This piece closes the left side of the toy's gearbox and carries the left limbs. Datum: x back from the front axle, z up from the floor, w out from the middle.

It meets the partition at w 9.2, within x 32.5 to 105 and z 24.5 to 66.3. Gears reach w 19.8; the moving parts outside start at 21.7. Of these, the arm's hub and the side link start at 24.6; the link needs a guide behind it at (61, 43).

Turning in it:
- hip journal, 8 mm, (86, 36)
- lever trunnion, 3.6 mm, (81.3, 59.5)
- 2 mm cam pin, (65, 45.8); the cam ends at w 14.7

Passing out through it: a fixed 2 mm pin, (36, 35)

Fixed in it:
- 2.5 mm neck pin, (46, 36), and shoulder pin, (57, 29)
- a round-nosed post at (72.4, 27.5), tip at w 33.2, that spreads the leg

Screws, 2.6 mm: three into 5.3 mm bosses that end at w 10, at (38.3, 30.2), (41.6, 44.5) and (99.3, 37); two downward into the chassis at w 24.3, (66, 24.5) and (97, 31).

The hip can push with 150 N. Two lamp leads, each 0.8 mm thick, pass one above the other at z 59; the hip lamp's leads pass under (102.5, 41.5) at w 30 and must be kept down there. 200,000 a year.

Between the gears and the moving parts outside there are 1.9 mm. A 1.5 mm wall from w 20 to 21.5 leaves 0.2 mm on each side. The cover is therefore a tray of that thickness, moulded in ABS with all bearings and posts in one piece, so that their distances come from the tool.

At the hip, 150 N on 8 x 1.5 mm is 12.5 MPa, which the bare wall bears. Thin pins need more length. The cam pin has a boss inward to w 14.8, just short of the cam, and the neck pin one to w 15, for a 6.5 mm bore with 5.9 mm of grip between its lead-ins. The shoulder's boss stands out on both sides of the wall.

The gearbox screws sit at the bottom of deep wells, where only 1.5 mm of plastic lies under each head. Short screws then reach the bosses at w 10. Two slotted feet take the chassis screws from above. Pairs of 2.4 mm pegs pinch the lamp leads and hold them away from the links. With 4.2 mm between their centres the pegs would stand 1.8 mm apart, and the two leads, which fill only 1.6 mm, could slip out. The centres are therefore 3.8 mm apart, which narrows the gap to 1.4 mm at the root and 1.5 mm at the tips.

CAD program (CadQuery, mm):

```python
"""Cam cover. x and z are the brief's; its w runs toward -y."""

import math
import cadquery as cq

DRAFT = 1
COVE = 0.5
CLEAR_D = 2.9
BOSS_D = 5.5
WELL_D = 5.6
PIN_RUN = 2.15
PIN_LAND = 5
AXLE_GRIP = 2.46
HIP = (86, 36)
NECK = (46, 36)
SHOULDER = (57, 29)
JAW_GUIDE = (36, 35)  # fixed pin that lifts the jaw's tongue as the head nods
GEARBOX_W = 21.5
INNER_LAYER, MIDDLE_LAYER, OUTER_LAYER = (22, 24.2), (24.6, 26.8), (27.2, 29.6)
HIP_COVER_W = (33.2, 34.8)
RAMP_POST = (72.4, 27.5)
STUB_LENGTH = 12
ARM_W = (27.2, 31.8)
ARM_HUB_W = 24.6
SECTOR_MODULE = 1
HIP_TEETH = 12
SECTOR_TEETH = 36
CAM_AXIS = (65, 45.8)
LEVER_TO_CAM = 21.3
TRUNNION_D = 3.6
CAM_W = (9.7, 11.2, 14.7)
JOURNAL_D = 8
GEARBOX = [(32.5, 24.5, 3), (32.5, 40, 6), (44, 60, 6), (52, 66.3, 6), (105, 66.3, 3), (105, 24.5, 3)]
CASE_WALL = 1.5
CASE_DRAFT = 0.6
PARTITION_W = 9.2
GEARBOX_SCREWS = [(38.3, 30.2), (41.6, 44.5), (99.3, 37)]
CORNER_COLUMN = [(31, 23), (41.2, 23), (41.2, 33.1, 2.6), (31, 33.1)]
GEARBOX_FEET, FOOT_W, FOOT_THICK = [(66, 24.5), (97, 31)], 24.3, 1.8
LINK_GUIDE = (61, 43)
NECK_BOSS_W = 15
LEAD_CLIPS, LEAD_GUARD = [(70, 59.2), (92, 59.2)], (102.5, 41.5)  # pegs that keep the lamps' leads off the cranks
SILL_Z = 24.5


def flank(w):
    return cq.Workplane("XZ", origin=(0, -w, 0))


def polar(centre, radius, angle):
    return centre[0] + radius * math.cos(math.radians(angle)), centre[1] + radius * math.sin(math.radians(angle))


def bearing(a, b):
    """The direction from a to b, in degrees."""
    return math.degrees(math.atan2(b[1] - a[1], b[0] - a[0]))


def crossing(a, ra, b, rb, hand):
    """The point ra from a and rb from b, left (1) or right (-1) of the way from a to b."""
    d = math.dist(a, b)
    return polar(a, ra, bearing(a, b) + hand * math.degrees(math.acos((d * d + ra * ra - rb * rb) / (2 * d * ra))))


def rect(u0, u1, v0, v1):
    return [(u0, v0), (u1, v0), (u1, v1), (u0, v1)]


def shrunk(points, by):
    """The clockwise, convex outline moved inward, its corner radii with it."""
    spots = [cq.Vector(p[0], p[1]) for p in points]
    moved = []
    for k, p in enumerate(points):
        before = (spots[k] - spots[k - 1]).normalized()
        after = (spots[(k + 1) % len(spots)] - spots[k]).normalized()
        spot = spots[k] + cq.Vector(0, 0, -1).cross(before + after) * (by / (1 + before.dot(after)))
        moved.append((spot.x, spot.y, p[2] - by))
    return moved


def outline(work, points):
    """A closed wire on the workplane, with rounded corners where a point has a radius."""
    spots = [cq.Vector(p[0], p[1]) for p in points]
    count, corners = len(spots), []
    ways = [spots[(k + 1) % count] - spots[k] for k in range(count)]
    reach = [(p[2] if len(p) > 2 else 0) * math.tan(ways[k - 1].getAngle(ways[k]) / 2) for k, p in enumerate(points)]
    room = [0.95 * ways[k].Length / max(reach[k] + reach[(k + 1) % count], 1e-9) for k in range(count)]
    for k in range(count):
        back = reach[k] * min(1, room[k - 1], room[k])
        corners.append((spots[k] - ways[k - 1].normalized() * back, spots[k] + ways[k].normalized() * back))
    work = work.moveTo(corners[0][1].x, corners[0][1].y)
    for start, end in corners[1:] + corners[:1]:
        work = work.lineTo(start.x, start.y)
        if (end - start).Length > 1e-6:
            work = work.tangentArcPoint((end.x, end.y), relative=False)
    return work.close()


def post(at, d, a, b, draft=DRAFT):
    """A round boss of diameter d at level a, which narrows toward level b."""
    end = d - 2 * abs(b - a) * math.tan(math.radians(draft))
    return cq.Solid.makeCone(d / 2, end / 2, abs(b - a), cq.Vector(at[0], -a, at[1]), cq.Vector(0, math.copysign(1, a - b), 0))


def bore(at, d, a, b):
    return cq.Solid.makeCylinder(d / 2, b - a, cq.Vector(at[0], -a, at[1]), cq.Vector(0, -1, 0))


def turned(at, profile):
    """A body of revolution from (radius, level[, corner radius]) about the normal through a point of the flank."""
    section = cq.Workplane(cq.Plane(origin=(at[0], 0, at[1]), xDir=(1, 0, 0), normal=(0, 0, -1)))
    return outline(section, profile).revolve(360, (0, 0, 0), (0, 1, 0)).val()


LEVER_AXIS = crossing(HIP, SECTOR_MODULE * (HIP_TEETH + SECTOR_TEETH) / 2, CAM_AXIS, LEVER_TO_CAM, -1)


def pin_bore(at, d, low, high):
    """A bore with a lead-in at each end. It bears in the middle, and opens toward its ends to free the core pins."""
    run = (high - low - PIN_LAND) / 2
    mouth = d / 2 + run * math.tan(math.radians(CASE_DRAFT))
    return turned(at, [(0, low), (mouth + 0.15, low), (mouth, low + 0.3), (d / 2, low + run), (d / 2, high - run),
                       (mouth, high - 0.3), (mouth + 0.15, high), (0, high)])


def case(rim, face, wall=0):
    """The drafted tray from its rim to its outer face. With wall: the room inside it."""
    lean = math.tan(math.radians(CASE_DRAFT))
    rings = [outline(flank(w), shrunk(GEARBOX, wall + w * lean)).val() for w in (rim, face - wall)]
    return cq.Solid.makeLoft(rings, True)


def case_room(rim, face, *ribs):
    """The room in a tray, rounded where floor, walls and ribs meet."""
    room = case(rim, face, CASE_WALL).cut(*ribs).clean()
    return cq.Workplane(obj=room).edges("not >Y").fillet(COVE * CASE_WALL)


def foot(x, z):
    """A foot on the outer wall, with an open slot for its screw."""
    root, tip = GEARBOX_W - 1, FOOT_W + 2.4
    in_wall = lambda v: min(root, root - CASE_WALL + v - SILL_Z)  # the front foot follows the wall round its lower edge
    by = (tip - in_wall(z)) * math.tan(math.radians(CASE_DRAFT))
    base = [cq.Vector(u, -in_wall(v), v) for u, v in rect(x - 3.6, x + 3.6, z, z + FOOT_THICK)]
    end = [cq.Vector(u, -tip, v) for u, v in rect(x - 3.6 + by, x + 3.6 - by, z + by, z + FOOT_THICK - by)]
    body = cq.Solid.makeLoft([cq.Wire.makePolygon(points, close=True) for points in (base, end)], True)
    slot = outline(cq.Workplane("XY", origin=(0, 0, z - 1)),
                   [(x - CLEAR_D / 2 - 0.1, -30), (x - CLEAR_D / 2, CLEAR_D / 2 - FOOT_W, CLEAR_D / 2),
                    (x + CLEAR_D / 2, CLEAR_D / 2 - FOOT_W, CLEAR_D / 2), (x + CLEAR_D / 2 + 0.1, -30)]).extrude(4)
    return body.cut(slot.val())


def flank_fittings():
    """What stands on each outer wall: the bosses for arm and neck, the post that spreads the leg, the link's guide, the leads' guard and two feet."""
    root = GEARBOX_W - 1
    return [post(SHOULDER, 6, root, ARM_HUB_W - 0.1), bore(SHOULDER, 6, ARM_W[1] - 1 - STUB_LENGTH, root), post(NECK, 5.6, root, NECK_BOSS_W),
            turned(RAMP_POST, [(0, root), (2.1, root), (1.9, HIP_COVER_W[0], 1.8), (0, HIP_COVER_W[0])]),
            post(LINK_GUIDE, 3.2, root, MIDDLE_LAYER[0] - 0.2 - 2.6 if False else MIDDLE_LAYER[0] - 0.2),
            post(LEAD_GUARD, 3, root, OUTER_LAYER[1] + 1), *(foot(x, z) for x, z in GEARBOX_FEET)]


def shoulder_socket():
    """The seat into which an arm's stub axle is pressed."""
    mouth, floor, r = ARM_HUB_W - 0.1, ARM_W[1] - 1 - STUB_LENGTH, AXLE_GRIP / 2
    return turned(SHOULDER, [(0, mouth), (r + 0.15, mouth), (r, mouth - 0.3), (r, floor), (0, floor)])


floor, seat = GEARBOX_W - CASE_WALL, PARTITION_W + 0.8
wells = [post(at, 8.9, floor + 0.5, PARTITION_W, CASE_DRAFT) for at in GEARBOX_SCREWS]
corner = (
    flank(PARTITION_W)
    .polyline(rect(CORNER_COLUMN[0][0], GEARBOX_SCREWS[0][0], CORNER_COLUMN[0][1], GEARBOX_SCREWS[0][1]))
    .close()
    .extrude(GEARBOX_W - PARTITION_W)
)

fittings = [
    *flank_fittings(),
    post(CAM_AXIS, 5.4, floor + 0.5, CAM_W[2] + 0.1),
    *(post((x, z + way * 1.9), 2.4, GEARBOX_W - 1, INNER_LAYER[1]) for x, z in LEAD_CLIPS for way in (1, -1)),
]
holes = [
    bore(HIP, JOURNAL_D + 0.2, 15, 25),
    shoulder_socket(),
    pin_bore(CAM_AXIS, PIN_RUN - 0.05, CAM_W[2] + 0.1, GEARBOX_W),
    bore(JAW_GUIDE, PIN_RUN - 0.05, 5, 25),
    pin_bore(NECK, AXLE_GRIP, NECK_BOSS_W, GEARBOX_W),
    bore(LEVER_AXIS, TRUNNION_D + 0.15, 15, 25),
    *(turned(at, [(0, 8), (BOSS_D / 2, 8), (BOSS_D / 2, seat), (CLEAR_D / 2, seat), (CLEAR_D / 2, seat + CASE_WALL),
                  (WELL_D / 2, seat + CASE_WALL), (WELL_D / 2 + 0.15, 22), (0, 22)]) for at in GEARBOX_SCREWS),
]

cover = (
    cq.Workplane(obj=case(PARTITION_W, GEARBOX_W))
    .faces("<Y")
    .edges()
    .fillet((1 + COVE) * CASE_WALL)
    .cut(case_room(PARTITION_W, GEARBOX_W, *wells, corner.val()))
    .union(cq.Workplane("XY").newObject(fittings))
    .cut(cq.Workplane("XY").newObject(holes))
)

result = cover
```
